At a drone's tail one part joins an upright plate to the frame and carries two aerial blades, insulated from each other. Datum: centre of the tail slot's inner end, at the frame's top surface. Sizes in mm; 3,000 a year.

- Frame: 11 thick. The slot is 18 wide, and 20 from 27.5 aft. M3 threads face down at ±12.8, 24 aft. A plate 1.5 thick lies under the frame as far as 19.5 aft; on top, a battery pad ends 9 ahead of the datum.
- Upright plate: fills the slot's first 11. It is 26 wide above the frame. M3 threads in its rear face at ±5.2, 20.5 down.
- Cables 1.8 and 1.2 thick come through that plate 14.5 down. The thicker one then turns up close behind it. A balun, 4.7 by 6, is glued below the blades' mounting.
- Blades: 1.21 thick, 60° apart. Their outer faces pass the top surface at ±8.7, front edges 28 aft. M2 screws sit 3.5 and 11.5 behind that edge, 6 down the blade.
- A landing puts 1.8 N on each blade, 70 from its root.
- The whole slides in from behind.

The blades need an insulator and the screws a stiff one, so the block is moulded in glass-filled nylon.

It works as a clip. Rails over the frame run forward past the upright plate, and jaws 2.5 mm thick grip below, with 11.4 mm between them for the 11 mm panel. The rails end 0.6 mm before the jaws begin. Seen from above they do not overlap, so the gap needs no slide in the mould. The jaw holes are 3.6 mm, so the block can be pushed home before its screws are tightened.

A front wall, about 2.5 mm thick at the bolts, takes the upright plate. A notch 7 mm wide in it passes the cables.

Behind, a hollow wedge lies inside the slot, its faces leaning 30° as the blades do. Its walls are 3.1 mm, enough for 3 mm long threaded inserts. The screws lie 6 mm below the blade's root, so in the blade's plane a landing puts up to 1.8 x 76 / 8 = 17 N across each. The insert holes slant across the mould's opening direction, so they are drilled afterwards in a jig.

CAD program (build123d, mm):

```python
"""Antenna block. Y runs aft and Z up; the brief's datum lies at (0, 101, 37)."""

import math
from build123d import *

SKIN, CORE, GLUE = 1.5, 7.8, 0.1
SLEEVE_H = CORE + 2 * GLUE  # the frame is a sandwich: a core and two glue lines between two skins
PANEL = 2 * SKIN + SLEEVE_H
BELLY = 26  # underside of the frame above the floor
DECK, MID = BELLY + PANEL, BELLY + PANEL / 2
PLAY = 0.4  # where a routed or moulded piece slides over the bonded panel, which is 11 +- 0.25
DRAFT, CORE_DRAFT, SHUT_OFF = 1, 0.6, 3  # degrees: on the wedge, on the block's front, side and rear walls, and where steel shuts on steel
SMALL_INSERT_HOLE = 3
SCREW_SEAT = 2.5  # under each M3 head
SLOT_X, SLOT_Y = 9, 101  # half width and inner end of the frame's slot
M3_FREE = 3.4
both = lambda *places: [(s * x, y) for x, y in places for s in (1, -1)]
FORK_SCREW, FORK_HOLE = (12.8, 125), 3.6  # the hole lets the block be pushed home before the screw is tightened
LEG_BOLT, LEAD_HOLE, LEAD_HOLE_Z = (5.2, 16.5), (7, 4), 22.5
LEG_LUG_FOOT, TONGUE_X, TONGUE_Z = 13, (6, SLOT_X - PLAY), (23, 29)  # foot of the front wall; inner and outer face of the side walls; the last height is the top of the cables' way
LEAD_NOTCH = (LEAD_HOLE[0], LEAD_HOLE_Z - LEAD_HOLE[1] / 2 - 0.2)  # width and floor of the cables' way through the front wall
RAIL_X, RAIL_H, RAIL_END, RAIL_BEVEL, RAIL_TAPER = (13.3, 19), 3, 93.5, 0.5, 12
LUG_H = 14.3
CHIN_X = 17
VANE_T = 1.21
VANE_OPEN = 30
VANE_ROOT = (SLOT_X - 0.3, 129)
TANG_L = 15
VANE_SUNK = 6
VANE_HOLES = (3.5, 11.5)
WEDGE_Z, WEDGE_WALL = (29.5, 36.5), 3.1  # a V-shaped trough between the blades
BLOCK_WALLS, JAW_Y = (2.7, 1.6), (121, 128.2)  # the antenna block's front and rear wall, and its lower jaws
SHELL = 1.2
sin, cos, tan = (lambda a, f=f: f(math.radians(a)) for f in (math.sin, math.cos, math.tan))
level = lambda z: Plane.XY.offset(z)
side_view = lambda x: Plane.YZ.offset(x)


def rounded(corners):
    """A face through corners (x, y) or (x, y, radius)."""
    face = Face(Wire.make_polygon([(c[0], c[1], 0) for c in corners]))
    face = face if face.normal_at().Z > 0 else -face
    for x, y, radius in (c for c in corners if len(c) > 2):
        face = face.fillet_2d(radius, [face.vertices().sort_by_distance((x, y, 0))[0]])
    return face


def drafted(plan, start, end, angle=DRAFT):
    """The plan extruded from the height start to end. It narrows on the way by that angle, or widens if this is negative."""
    way = Plane((0, 0, start), z_dir=(0, 0, end - start))
    prism = Solid.extrude(plan.face().moved(Location((0, 0, start))), (0, 0, end - start))
    return prism.draft([f for f in prism.faces() if abs(f.normal_at().Z) < 0.5], way, angle)


def oblong(x0, x1, y0, y1, radius=0.0):
    return rounded([(x, y, radius)[:3 if radius else 2] for x, y in ((x0, y0), (x1, y0), (x1, y1), (x0, y1))])


def bolt_holes(face):
    """Through the front wall, to which the upright plate is bolted. face: the y of that plate's rear face."""
    with BuildPart() as holes:
        with BuildSketch(Plane.XZ.offset(-face)):
            with Locations(*both(LEG_BOLT)):
                Circle(M3_FREE / 2)
        extrude(amount=SCREW_SEAT + 1, both=True)
    return holes.part


def lead_notch(face, top):
    with BuildPart() as notch:
        with BuildSketch(Plane.XZ.offset(-face)):
            add(oblong(-LEAD_NOTCH[0] / 2, LEAD_NOTCH[0] / 2, LEAD_NOTCH[1], top, 1.5))
        extrude(amount=SCREW_SEAT + 1, both=True)
    return notch.part


def rail(profile):
    """A rail that slides over the deck, on the +X side, from its (y, z) corners. Its upper edges are bevelled."""
    ys, zs = [corner[0] for corner in profile], [corner[1] for corner in profile]
    with BuildPart() as bar:
        with BuildSketch(side_view(RAIL_X[0])):
            add(rounded(profile))
        extrude(amount=RAIL_X[1] - RAIL_X[0])
        add(drafted(oblong(*RAIL_X, min(ys) - 1, max(ys) + 1), min(zs), max(zs) + 1, RAIL_TAPER), mode=Mode.INTERSECT)
        chamfer([e for face in bar.faces() if abs(face.normal_at().X) > 0.9 for e in face.edges() if e.center().Z > min(zs) + 0.01], RAIL_BEVEL)
    return bar.part


TANG_END, BLOCK_TOP = VANE_ROOT[1] + TANG_L, DECK + PLAY


def vane_seat(s):
    """The face on which the blade of the side s lies: X runs aft through its screws, from its front edge, and Z outward."""
    up, out = Vector(s * sin(VANE_OPEN), 0, cos(VANE_OPEN)), Vector(s * cos(VANE_OPEN), 0, -sin(VANE_OPEN))
    return Plane(Vector(s * VANE_ROOT[0], VANE_ROOT[1], DECK) - up * VANE_SUNK - out * VANE_T, (0, 1, 0), out)


def jaw_relief():
    """Over the antenna block's left lower jaw, which is moulded from above."""
    return drafted(oblong(TONGUE_X[1] - 0.3, RAIL_X[1] + 2, JAW_Y[0], VANE_ROOT[1] + 1), BELLY, BLOCK_TOP, -SHUT_OFF)


def wedge_groove():
    with BuildPart() as groove:
        add(drafted(oblong(-TONGUE_X[1], TONGUE_X[1], VANE_ROOT[1], TANG_END - SHELL), WEDGE_Z[1], WEDGE_Z[0] + 2, SHUT_OFF))
        for s in (1, -1):
            split(bisect_by=vane_seat(s).offset(-WEDGE_WALL), keep=Keep.BOTTOM)
    return groove.part


BLOCK_FRONT, BLOCK_STEP = SLOT_Y + PANEL, JAW_Y[0] - (BLOCK_TOP - BELLY) * tan(SHUT_OFF)
BLOCK_CREST = [(BLOCK_STEP, BLOCK_TOP), (BLOCK_STEP + 2, WEDGE_Z[1]), (2 * TANG_END, WEDGE_Z[1])]


def block_moulding():
    """A clip on the tail fork, with rails over the deck and jaws under it. Its front wall is bolted to the upright plate; behind it, sunk in the open fork, a wedge carries the blades. Drawn where it sits."""
    (inner, outer), (front_wall, rear_wall), rear = TONGUE_X, BLOCK_WALLS, VANE_ROOT[1] - 0.2
    with BuildPart() as wedge:
        add(drafted(oblong(-outer, outer, rear - 1, TANG_END), WEDGE_Z[1], WEDGE_Z[0]))
        for s in (1, -1):
            split(bisect_by=vane_seat(s), keep=Keep.BOTTOM)
        add(wedge_groove(), mode=Mode.SUBTRACT)
    with BuildPart() as block:
        add(drafted(oblong(-outer, outer, BLOCK_FRONT - 1, rear), BLOCK_TOP, LEG_LUG_FOOT, CORE_DRAFT))
        add(drafted(oblong(-inner, inner, BLOCK_FRONT + front_wall, rear - rear_wall, 1), BLOCK_TOP, LEG_LUG_FOOT, -CORE_DRAFT), mode=Mode.SUBTRACT)
        add(drafted(oblong(-RAIL_X[1], RAIL_X[1], BLOCK_FRONT + front_wall, TANG_END), BLOCK_TOP, LEG_LUG_FOOT, -CORE_DRAFT).split(level(BELLY - SCREW_SEAT), Keep.BOTTOM), mode=Mode.SUBTRACT)
        split(bisect_by=Plane.XZ.offset(-BLOCK_FRONT), keep=Keep.BOTTOM)
        with BuildSketch(side_view(0)):
            add(rounded([*BLOCK_CREST, (BLOCK_CREST[-1][0], BLOCK_TOP)]))
        extrude(amount=outer, both=True, mode=Mode.SUBTRACT)
        add(wedge.part)
        split(bisect_by=Plane.YZ)
        add(jaw_relief(), mode=Mode.SUBTRACT)
        with BuildSketch(level(BELLY)):  # lower jaw
            add(rounded([(inner + 1, JAW_Y[0]), (CHIN_X, JAW_Y[0], 2), (CHIN_X, JAW_Y[1], 2), (inner + 1, JAW_Y[1])]))
            with Locations(FORK_SCREW):
                Circle(FORK_HOLE / 2, mode=Mode.SUBTRACT)
        extrude(amount=-SCREW_SEAT)
        with BuildSketch(side_view(inner)):  # upper jaw
            add(rounded([(BLOCK_FRONT, BLOCK_TOP), (BLOCK_STEP, BLOCK_TOP), (BLOCK_STEP - 1.5, DECK + RAIL_H), (BLOCK_FRONT, DECK + RAIL_H)]))
        extrude(amount=sum(RAIL_X) / 2 - inner)
        add(rail([(RAIL_END, BLOCK_TOP), (BLOCK_STEP, BLOCK_TOP), (BLOCK_STEP, DECK + RAIL_H), (BLOCK_FRONT + 7, MID + LUG_H - 1, 1.5), (BLOCK_FRONT + 3, MID + LUG_H - 1, 1.5),
                  (BLOCK_FRONT, DECK + RAIL_H), (RAIL_END, DECK + RAIL_H, 2)]))
        mirror(about=Plane.YZ)
        add([bolt_holes(BLOCK_FRONT), lead_notch(BLOCK_FRONT, TONGUE_Z[1])], mode=Mode.SUBTRACT)
    return block.part


with BuildPart() as block:
    add(block_moulding())
    with BuildSketch(vane_seat(1), vane_seat(-1)):
        with Locations(*[(x, 0) for x in VANE_HOLES]):
            Circle(SMALL_INSERT_HOLE / 2)
    extrude(amount=-WEDGE_WALL, mode=Mode.SUBTRACT)

result = block.part
```
